On a mower's track wheel, the gap between the outer bearing and the beam flange that holds the axle's outer end has to be filled, so that an M8 bolt can clamp the bearing's inner ring. The gap is 17 mm along a 19.98 mm axle. The inner ring is 28.6 mm across, and the seal beside it must stay free. Clamping force can reach about 17 kN, in a place open to water and mud. Annual demand is 4,800, six for each machine.

The clamping force passes straight through this piece, so its length and square ends matter most. I turn it from S235 bar to 17 mm and zinc-plate it.

The outside is 26 mm: below the inner ring's 28.6 mm, so it cannot rub on the seal, yet wide enough to spread the force. With a 20.2 mm bore and chamfered edges the end faces keep 186 mm2, and 17 kN gives 91 MPa, well under the yield of plain steel. A stronger grade would bring nothing.

The bore leaves 0.2 mm over the axle, so the piece slides on after plating. Small 0.3 mm chamfers break the outer edges. Both ends are alike, and it cannot be fitted the wrong way round.

The model, in FreeCAD:

```python
"""Axle spacer."""

import FreeCAD as App
import Part
from FreeCAD import Vector

BEARING_W = 14
BEARING_GAP = 8
FORK_GAP = 70
SPACER_D = 26
SPACER_L = (FORK_GAP - BEARING_GAP) / 2 - BEARING_W
SPACER_BORE = 20.2
outside = SPACER_D
bore = SPACER_BORE
length = SPACER_L

ring = Part.makeCylinder(outside / 2, length)
ring = ring.makeChamfer(0.3, [e for e in ring.Edges if isinstance(e.Curve, Part.Circle)])
ring = ring.cut(Part.makeCylinder(bore / 2, length))

result = ring
Part.show(result)
```
